Two of these go into each robot, so 3,000 a year. They stand on either side of a sealed self-aligning bearing, on a pin ground to 30.015, and keep the bearing in the middle of a fork.

From the bearing's mid-plane, in mm: its side face is at 12.5, the end of the surrounding eye at 23, and the fork's cheek at 25. The eye is bored 62.03 right through. The bearing's inner ring is 37 across at its side face. The seals begin just outside that and must not be touched.

The eye tilts by a few thousandths of a radian and may slide a little along the pin. The spacer carries only side forces, but grit and coolant reach the place, and I want them kept off the seals.

The piece has to do two jobs: locate the inner ring and shield the seals. I turn it from C45 bar as a short stepped ring, 11.5 long.

The nose is 37 across and 1.5 long, so it meets the inner ring only. Behind it the collar widens to 61 and fills the eye's bore with about 0.5 mm to spare all round. That narrow gap, 9 mm long, keeps coarse dirt from the seal, yet is wide enough for the eye's slight tilt. Left open, it would let in coolant and any grit finer than 0.5 mm. The drawing therefore calls for water-resistant grease, about 4 cm³ a side, to fill the gap and the 1.5 mm space in front of the seal and keep both out. It goes in before the spacer, which spreads it through the gap, and more is pressed in beside the cheek at each service.

The collar ends at 24, which leaves 1 mm to the cheek. The pair therefore centres the bearing within 1 mm without being clamped by the fork. The 30 bore is a light press on the pin, so the spacer stays put and doesn't wear it. The tight seat keeps rust from the bore only, and blackening alone does little against coolant, so the drawing has the collar's outer face greased too.

CAD program (build123d, mm):

```python
"""Eye spacer."""

from math import acos, asin, atan2, cos, degrees, dist, pi, radians, sin, tan
from typing import NamedTuple
from build123d import *

UP = (0, 0, 1)
FAR = (0, 1, 0)
BACK = (1, 0, 0)
STOCK = 3  # on the machined faces of castings
DRAFT = 1.5
PRESS = 0.04  # interference of a press fit
SEAL_LEAD = (3.5, 6.1)
DRILL_POINT = 118


def facing(at, way, x=None):
    """The plane through a point that looks along way."""
    return Plane(origin=at, z_dir=way, x_dir=x or (FAR if abs(way[0]) > 0.99 else BACK))


def level(z):
    return facing((0, 0, z), UP)


def polar(r, angle, about=(0, 0)):
    return about[0] + r * cos(radians(angle)), about[1] + r * sin(radians(angle))


def heading(a, b):
    return degrees(atan2(b[1] - a[1], b[0] - a[0]))


def rounded(corners, inset=0):
    """An outline is a list of circles (u, v, r) that a belt runs round anticlockwise; r < 0 is a hollow.
    This gives the outline of a polygon with corners (u, v) or (u, v, radius)."""
    corners = [(*c, 0)[:3] for c in corners]
    if sum(a[0] * b[1] - a[1] * b[0] for a, b in zip(corners, corners[1:] + corners[:1])) < 0:
        corners.reverse()
    circles = []
    for k, (u, v, r) in enumerate(corners):
        come = heading(corners[k - 1], (u, v))
        turn = (heading((u, v), corners[(k + 1) % len(corners)]) - come + 180) % 360 - 180
        r = r and (max(r - inset, min(r, 3)) if turn > 0 else -max(r + inset, min(r, 3)))
        circles.append((*polar((r + inset) / cos(radians(turn / 2)), come + turn / 2 + 90, (u, v)), r))
    return circles


def oblong(u0, u1, v0, v1, r=0):
    return rounded([(u0, v0, r), (u1, v0, r), (u1, v1, r), (u0, v1, r)])


def belt(outline):
    """For each circle of an outline: where the belt meets it, the middle of its arc, where it leaves, and r."""
    ways = [heading(a, b) - degrees(asin((b[2] - a[2]) / dist(a[:2], b[:2]))) for a, b in zip(outline, [*outline[1:], outline[0]])]
    arcs = []
    for k, (u, v, r) in enumerate(outline):
        wrap = (ways[k] - ways[k - 1]) % 360 - (360 if r < 0 else 0)
        arcs.append((*(polar(r, ways[k - 1] + wrap * f - 90, (u, v)) for f in (0, 0.5, 1)), r))
    return arcs


class Seat(NamedTuple):
    """A milled round from above the plane to depth under it, round a cored hole, with a lead-in chamfer;
    far_lead is a lead-in of 30 degrees at its other end."""
    plane: Plane
    d: float
    depth: float = 0
    cored: float = 0
    above: float = 0
    lead: float = 0
    far_lead: float = 0


class Flat(NamedTuple):
    """A milled face: all within the outline is cleared from above the plane down to it."""
    plane: Plane
    outline: list
    above: float = STOCK


class Holes(NamedTuple):
    """Drilled holes; thread is the tapped depth, and sunk a counterbore (diameter, height over the plane)."""
    plane: Plane
    spots: tuple
    d: float
    depth: float
    thread: float = 0
    pitch: float = 0
    sunk: tuple = ()
    reamed: bool = False

    @property
    def drill(self):
        return round(self.d - self.pitch, 1)


class Round(NamedTuple):
    """A turned shape: steps (diameter, z at the step's end) from start upward, outside and inside; grooves: the outside steps that a blade cuts;
    leads: the z of the edges that a seal's lip slides over."""
    start: float
    outside: tuple
    inside: tuple = ()
    edge: float = 0.5
    grooves: tuple = ()
    leads: tuple = ()


BEARING_2206, ABUTMENT_2206 = (30, 62, 25), 37  # BS2-2206-2RS, sealed and self-aligning, and a shoulder that meets its inner ring only
FORK_GAP = 25
# Water-resistant grease fills the gap round the collar and the space in front of the seal, about 4 cm3 a side,
# and coats the collar's outer face; more is pressed in beside the cheek at each service
EYE_SPACER = Round(BEARING_2206[2] / 2, ((ABUTMENT_2206, 14), (BEARING_2206[1] - 1, FORK_GAP - 1)), ((BEARING_2206[0], FORK_GAP - 1),))


def sketch(outline, plane=Plane.XY):
    """The face inside an outline."""
    with BuildSketch() as drawn:
        if len(outline) == 1:
            with Locations(outline[0][:2]):
                Circle(outline[0][2])
        else:
            arcs = belt(outline)
            with BuildLine():
                for (meets, middle, leaves, r), following in zip(arcs, arcs[1:] + arcs[:1]):
                    if r:
                        ThreePointArc(meets, middle, leaves)
                    if dist(leaves, following[0]) > 1e-6:
                        Line(leaves, following[0])
            make_face()
    face = drawn.sketch.face()
    return plane * (face if face.normal_at().Z > 0 else -face)


def pad(plane, outline, height, edge=0, draft=DRAFT):
    """An outline raised from a plane (sunk, if height is negative), with draft and a rounded far edge."""
    with BuildPart() as raised:
        extrude(sketch(outline), abs(height), taper=draft)
        if edge:
            fillet(raised.faces().sort_by(Axis.Z)[-1].edges(), edge)
    return plane * (raised.part if height > 0 else raised.part.mirror(Plane.XY))


def prism(plane, outline, height, edge=0):
    return pad(plane, outline, height, edge, 0)


def turned(profile, plane=Plane.XY):
    """Corners (r, z) or (r, z, radius) revolved about the plane's normal."""
    with BuildPart() as body:
        revolve(sketch(rounded(profile), Plane.XZ), Axis.Z)
    return plane * body.part


def contour(shape, inside=False):
    """The points (r, z) of a turned shape's outside or inside, with its standing edges chamfered."""
    steps, sign = (shape.inside or ((0, shape.outside[-1][1]),), -1) if inside else (shape.outside, 1)
    points, z0 = [], shape.start
    for k, (d, z1) in enumerate(steps):
        for z, other, way in ((z0, k - 1, 1), (z1, k + 1, -1)):
            rise = sign * (d - steps[other][0]) / 2 if 0 <= other < len(steps) else 9
            c = min(shape.edge, rise) if d and rise > 0 and (inside or other not in shape.grooves) else 0
            wide, long = SEAL_LEAD if c and z in shape.leads and not inside else (c, c)
            points += [(d / 2 - sign * wide, z), (d / 2, z + way * long)][::way]
        z0 = z1
    return [p for p, q in zip(points, [(-1, 0), *points]) if dist(p, q) > 1e-6]


def stepped(shape):
    return turned(contour(shape) + contour(shape, True)[::-1])


def cutters(cut):
    """What a Seat, Flat or Holes takes away."""
    if isinstance(cut, Flat):
        return [prism(cut.plane, cut.outline, cut.above + 0.5)]
    r = cut.d / 2
    if isinstance(cut, Seat):
        mouth = [(r, -cut.lead), (r + cut.lead + 0.2, 0.2), (0, 0.2)] if cut.lead else [(r, cut.above + 0.5), (0, cut.above + 0.5)]
        slope = tan(radians(30))
        cone = [(0, -cut.depth - 0.2), (r + cut.far_lead + 0.2 * slope, -cut.depth - 0.2), (r, cut.far_lead / slope - cut.depth)]
        return [turned([*(cone if cut.far_lead else [(0, -cut.depth), (r, -cut.depth)]), *mouth], cut.plane)]
    core = cut.drill / 2
    profile = [(0, -cut.depth - core / tan(radians(DRILL_POINT / 2))), (core, -cut.depth)]
    profile += [(core, -cut.thread), (r, -cut.thread)] if cut.thread else []
    profile += [(r, 0), (cut.sunk[0] / 2, 0), (cut.sunk[0] / 2, cut.sunk[1] + 1), (0, cut.sunk[1] + 1)] if cut.sunk else [(r, 2), (0, 2)]
    hole = turned(profile)
    return [cut.plane.location * Pos(*spot) * hole for spot in cut.spots]


def machine(cuts):
    """Takes the machined features out of the part that is being built."""
    for kinds in ((Flat, Seat), Holes):
        if tools := [tool for cut in cuts if isinstance(cut, kinds) for tool in cutters(cut)]:
            add(tools, mode=Mode.SUBTRACT)


BACKLASH = 0.025


def flank(module, teeth, shift, backlash=BACKLASH):
    """Points (radius, degrees from the tooth's middle) up an involute flank, and the root radius."""
    pitch, pressure = module * teeth / 2, radians(20)
    base, root, tip = pitch * cos(pressure), pitch + module * (shift - 1.25), pitch + module * (shift + 1)
    half = (module * (pi / 2 + 2 * shift * tan(pressure)) - backlash) / (2 * pitch) + tan(pressure) - pressure
    low = max(base, root)
    radii = [low + (tip - low) * f for f in (0, 0.12, 0.35, 0.65, 1)]
    return [(r, degrees(half - tan(acos(base / r)) + acos(base / r))) for r in radii], root


def toothed(gear):
    """The ring of tooth gaps that the hob takes out."""
    points, root = flank(gear.module, gear.teeth, gear.shift, gear.backlash)
    step = 360 / gear.teeth
    with BuildPart() as gaps:
        with BuildSketch(level(gear.z0)):
            with BuildLine():
                sides = [polar(r, a) for r, a in points], [polar(r, step - a) for r, a in points]
                Spline(*sides[0])
                Spline(*sides[1])
                floor = [polar(root, points[0][1]), polar(root, step - points[0][1])] if points[0][0] > root + 0.01 else []
                Polyline(sides[0][0], *floor, sides[1][0])
                Polyline(sides[0][-1], polar(gear.tip_d / 2 + 2, step / 2), sides[1][-1])
            make_face()
        extrude(amount=gear.z1 - gear.z0, dir=UP)
    return [Rot(0, 0, k * step) * gaps.part for k in range(gear.teeth)]


def keyseat(key):
    reach, r = (key.length - key.width) / 2, (key.width - PRESS / 2) / 2
    return Flat(key.floor, [(-reach, 0, r), (reach, 0, r)], key.sunk)


def keyway(key, z0, z1):
    return prism(level(z0), oblong(0, key.roof, -key.width / 2, key.width / 2), z1 - z0)


shape = EYE_SPACER
gear = None
key = None
cuts = ()

with BuildPart() as piece:
    add(stepped(shape))
    if key and shape.inside:
        add(keyway(key, shape.start, shape.inside[0][1]), mode=Mode.SUBTRACT)
    elif key:
        machine([keyseat(key)])
    machine(cuts)
    if gear:
        add(toothed(gear), mode=Mode.SUBTRACT)

result = piece.part
```
